Robot joints here are forks: one leg is driven by a servo horn, the other needs a plain bearing. This is the moving half of that bearing. Datum: the face of the servo's rear boss (at some joints, of a bracket's post instead), on the joint axis.

- A fixed steel sleeve, 5.92 mm in diameter, stands on the boss. A 7.4 mm collar begins 5.5 mm out and must keep the disc on.
- The fork's leg, 1.5 mm thick, has its inner face at 4.1 mm. It has an 8 mm hole and two countersunk M2 clearance holes on a 13.5 mm circle, 90° apart. The screws are 3 mm long.
- Bending errors move the leg by up to 0.3 mm either way.
- A knock may push the leg inward; the disc should then meet the boss.
- Side load 23 N, greased, swinging up to 160°.
- 15 per robot, so 1,500 a year.

At 1,500 a year a small round part belongs on a bar lathe. I turn it from 6061-T6, ream the bore to 6 mm and hard anodise it, which gives the greased bore a wearing surface against the steel sleeve.

The flange is 17 mm across and 2 mm thick, with two M2 threads. A 3 mm screw leaves 1.5 mm in them. A 7.8 mm pilot, 1 mm high, centres the disc in the fork.

On the servo side a 1.1 mm hub lengthens the bore to 4.1 mm, of which 3.8 mm bears behind the lead-in. Pressure is then 23 / (6 × 3.8), about 1 MPa. Between boss and collar the disc can float 1 mm inward and 0.4 mm outward, more than the bends need, and a harder knock lands on the hub. The bore is smaller than the collar, so the disc stays on. Chamfers of 0.3 mm lead it in.

The part in FreeCAD (millimetres):

```python
"""Idler disc. Its pilot sits in the fork's second leg; its hard-anodised bore runs greased on the sleeve, and its hub takes an inward knock.
Origin: on the joint axis, in the flange's servo-side face, 2.1 out from the boss's face; z points outward, to the fork's leg."""

import math
import FreeCAD as App
import Part
from FreeCAD import Vector

M2 = 2
HORN_PCD = 13.5
HUB_D = 7.8
HORN_HOLE = HORN_PCD / 2 * math.sin(math.radians(45))
HORN_HOLES = [(x * HORN_HOLE, y * HORN_HOLE) for y in (1, -1) for x in (1, -1)]
DISC_D, DISC_T, DISC_PILOT_H, DISC_HUB_H, DISC_BORE, LEAD_IN = 17, 2, 1, 1.1, 6, 0.3

top = DISC_T + DISC_PILOT_H
height = DISC_HUB_H + top

disc = Part.makeCylinder(DISC_D / 2, DISC_T)
disc = disc.makeChamfer(LEAD_IN, [e for e in disc.Edges if isinstance(e.Curve, Part.Circle)])

hub = Part.makeCylinder(HUB_D / 2, height, Vector(0, 0, -DISC_HUB_H))
bore = Part.makeCylinder(DISC_BORE / 2, height + 2, Vector(0, 0, -DISC_HUB_H - 1))
disc = disc.fuse(hub).removeSplitter().cut(bore)
disc = disc.makeChamfer(LEAD_IN, [e for e in disc.Edges if e.BoundBox.ZMin > top - 0.01])

holes = [Part.makeCylinder(M2 / 2, DISC_T + 2, Vector(x, y, -1)) for x, y in HORN_HOLES[:2]]
result = disc.cut(holes)
Part.show(result)
```
